In each arm of a toy quadcopter, a motor with an 8-tooth pinion drives a 28-tooth gear of module 0.4 on the propeller's shaft, and this piece holds both at 7.23 mm between centres. Measured from the propeller's axis and the plane on which the piece rests, the 7 x 20 mm motor comes from below with its 4.2 mm pinion on and its face ends 3.3 mm up; two bushes, 4 mm across and 2.5 mm long under 5 x 0.5 mm flanges, have their outer faces at 4.8 mm up and 3.1 mm down; the body clamps it 22 mm inward and 8.5 mm outward under bosses 1.1 mm up, and has 0.9 mm ribs 1 mm outward, 13 mm apart. It bears 0.3 N of lift and 3 mN·m from a stalled motor at about 65 °C, and 1,200,000 are made a year.

The mesh depends on one distance, so motor seat and bush seats lie in one moulding. Acetal stays springy round a warm motor and bears the bushes' oil.

- The motor sits in a sleeve with a 1.2 mm slit. Four straight ribs grip the can with 0.15 mm of interference over 8 mm, and the slit lets the sleeve give. A 1 mm ledge stops the can, and its 5.6 mm hole passes the pinion.
- The bushes press into seats of 3.96 mm, 0.04 mm under their size. The seats are only 2.7 mm deep, so they need no draft; the bore between them is narrower and tapered.
- An ear at each end, 1.1 mm thick, goes under the bosses, with an upright rib along the top to stiffen the piece.
- Two wings have slots of 1.05 mm that fork the body's ribs, so the piece finds its place before it is clamped.

The part in CadQuery (millimetres):

```python
"""Motor carrier. The propeller's axis is at x = y = 0, x points outward, and the piece rests on the plane z = 20.2 (PAD_TOP)."""

from math import radians, tan
import cadquery as cq

DRAFT = 1.5
KEY_X, KEY_Y, KEY_T = 1, 6.5, 0.9  # the body's two ribs, which seat and locate the motor carrier
CLEAR_D = 1.6
BOSS_D = 3.2
CARRIER_SCREW_X = -22
GUARD_SCREW_X = 8.5
PAD_TOP = 20.2
EAR_TOP = 21.3
MODULE = 0.4
GEAR_TEETH = 28
PINION_TEETH = 8
CENTRE_PLAY = 0.03
MOTOR_X = -(MODULE * (GEAR_TEETH + PINION_TEETH) / 2 + CENTRE_PLAY)
MOTOR_D = 7
MOTOR_FACE = 23.5
CARRIER_TOP, SLEEVE_BOTTOM, SLEEVE_D, TUBE_BOTTOM, TUBE_D = MOTOR_FACE + 1, 14.5, 9.4, 17.6, 6.4
EAR_W, PINION_HOLE_D, SLIT_W, WING_SPAN, GRIP_LONG = 3.4, 5.6, 1.2, 14.6, 8
MOTOR_GRIP, BUSH_GRIP = 0.15, 0.04  # interference on the ribs of the slit sleeve, and in the bush seats
BUSH_BORE = 2
BUSH_D = 4
BUSH_LONG = 2.5


def post(x, y, z0, z1, d, draft=0.0):
    """A round post or hole, d across at z0, that narrows toward z1 by its draft."""
    start, axis = cq.Vector(x, y, z0), cq.Vector(0, 0, z1 - z0)
    high = abs(z1 - z0)
    if draft:
        return cq.Solid.makeCone(d / 2, d / 2 - high * tan(radians(draft)), high, start, axis)
    return cq.Solid.makeCylinder(d / 2, high, start, axis)


def block(x, y, z0, z1, long, wide, draft=DRAFT):
    """A rectangular rib or pocket, long x wide at z0, that narrows toward z1 by its draft."""
    less = 2 * abs(z1 - z0) * tan(radians(draft))
    return (
        cq.Workplane("XY", origin=(x, y, z0))
        .rect(long, wide)
        .workplane(offset=z1 - z0)
        .rect(long - less, wide - less)
        .loft(ruled=True)
    )


def sleeve_slit():  # lets the sleeve spring round the motor's can
    return block(MOTOR_X, -MOTOR_D / 2, CARRIER_TOP, SLEEVE_BOTTOM, SLIT_W, MOTOR_D / 2, -1)


carrier = cq.Workplane(obj=post(MOTOR_X, 0, PAD_TOP, CARRIER_TOP, SLEEVE_D, 1))
carrier = carrier.union(post(MOTOR_X, 0, PAD_TOP, SLEEVE_BOTTOM, SLEEVE_D, 1))
for z in (CARRIER_TOP, TUBE_BOTTOM):
    carrier = carrier.union(post(0, 0, PAD_TOP, z, TUBE_D, 1))
    carrier = carrier.union(block(-TUBE_D / 2, 0, PAD_TOP, z, 2, 3.4, 1))

# an ear at each end, under the shell's bosses, and two wings that fork the frame's ribs
ears = (
    cq.Workplane("XY", origin=((CARRIER_SCREW_X + GUARD_SCREW_X) / 2, 0, PAD_TOP))
    .slot2D(GUARD_SCREW_X - CARRIER_SCREW_X + EAR_W, EAR_W)
    .extrude(EAR_TOP - PAD_TOP)
)
notches = (
    cq.Workplane("XY", origin=(KEY_X, 0, PAD_TOP))
    .rarray(1, WING_SPAN, 1, 2)
    .rect(KEY_T + 0.15, WING_SPAN - 2 * KEY_Y + 0.15)
    .extrude(EAR_TOP - PAD_TOP)
)
wings = (
    cq.Workplane("XY", origin=(KEY_X, 0, PAD_TOP))
    .rect(EAR_W, WING_SPAN)
    .extrude(EAR_TOP - PAD_TOP)
    .edges("|Z")
    .fillet(0.5)
    .cut(notches)
)
carrier = carrier.union(ears.union(wings))
carrier = carrier.union(
    block((CARRIER_SCREW_X + GUARD_SCREW_X) / 2, 0, EAR_TOP, MOTOR_FACE, GUARD_SCREW_X - CARRIER_SCREW_X - BOSS_D - 0.6, 1.2)
)  # rib

carrier = (
    carrier.cut(post(MOTOR_X, 0, SLEEVE_BOTTOM, MOTOR_FACE, MOTOR_D + 0.5, 0.7))
    .cut(post(MOTOR_X, 0, MOTOR_FACE, CARRIER_TOP, PINION_HOLE_D))
    .cut(sleeve_slit())
)
for x in (CARRIER_SCREW_X, GUARD_SCREW_X):
    carrier = carrier.cut(post(x, 0, PAD_TOP, EAR_TOP, CLEAR_D))
carrier = carrier.cut(post(0, 0, TUBE_BOTTOM, TUBE_BOTTOM + BUSH_LONG + 0.2, BUSH_D - BUSH_GRIP))
carrier = carrier.cut(post(0, 0, CARRIER_TOP, CARRIER_TOP - BUSH_LONG - 0.2, BUSH_D - BUSH_GRIP))
for z in (TUBE_BOTTOM, CARRIER_TOP):
    carrier = carrier.cut(post(0, 0, (TUBE_BOTTOM + CARRIER_TOP) / 2, z, BUSH_BORE + 0.6, -3))

# four straight ribs grip the can; the sleeve opens away from the shaft
grips = (
    cq.Workplane("XY", origin=(MOTOR_X + MOTOR_GRIP / 2, 0, MOTOR_FACE))
    .polarArray(MOTOR_D / 2, 45, 360, 4)
    .rect(1, 1)
    .extrude(-GRIP_LONG)
    .cut(post(MOTOR_X + MOTOR_GRIP / 2, 0, MOTOR_FACE, MOTOR_FACE - GRIP_LONG, MOTOR_D - MOTOR_GRIP))
)
carrier = carrier.union(grips)

result = carrier
```
